- Keeps a 9 kg battery from sliding forward or back in a robot's hull. A separate strap holds it down and sideways.
- Datum: the hull floor under the battery's middle, x forward.
- Battery: 170 along x, 260 across, 150 high, with square lower edges. It lifts straight out.
- Floor studs: M6 at (±17, ±150), each with a 7.5 mm flange, 1 high, at its foot.
- The strap's feet, 3 mm thick, stand on this part at the same studs.
- Fitted from above, through a gap between cross members from x -95 to +104.
- Load: 3 g jolts, 265 N fore and aft.
- Some rain reaches it. One per machine, 50 a year.

The load is small: 265 N against a low stop. One strip of 3 mm S235, laser cut, bent up at both ends and powder coated, does it.

The flat between the bends is 170 mm, exactly the battery's length, so its lower edges stand where the bends begin. The upright ends are 176 apart inside, which leaves 3 mm a side for lifting. They rise to 28 mm. Even with the push 25 mm up, 6.6 N m on a 260 mm width gives 17 MPa.

Over the bends the tray is 182 mm long and passes between the cross members. It is 320 wide, 30 more than the battery on each side, so the strap's feet and the tray share four nuts. The stud holes are 8.5 mm, to drop over the flanges at the studs' feet and let the tray lie flat.

CAD program (build123d, mm):

```python
"""Battery tray. Holds the battery fore and aft"""

from build123d import *

SHEET = 3
BEND_R = 3
STUD_HOLE = 8.5
BATTERY_L = 170
TRAY_W = 320
TRAY_H = 28
TRAY_STUDS = [(x, y) for x in (-17, 17) for y in (-150, 150)]


def folded(plane, *corners):
    """The section of bent sheet whose middle runs through the corners."""
    with BuildSketch(plane) as section:
        with BuildLine():
            FilletPolyline(*corners, radius=BEND_R + SHEET / 2)
        trace(line_width=SHEET)
    return section.sketch


TRAY_X = BATTERY_L / 2 + BEND_R + SHEET / 2

with BuildPart() as tray:
    extrude(folded(Plane.XZ, (-TRAY_X, TRAY_H), (-TRAY_X, SHEET / 2), (TRAY_X, SHEET / 2), (TRAY_X, TRAY_H)), amount=TRAY_W / 2, both=True)
    with Locations(*TRAY_STUDS):
        Hole(STUD_HOLE / 2)

result = tray.part
```
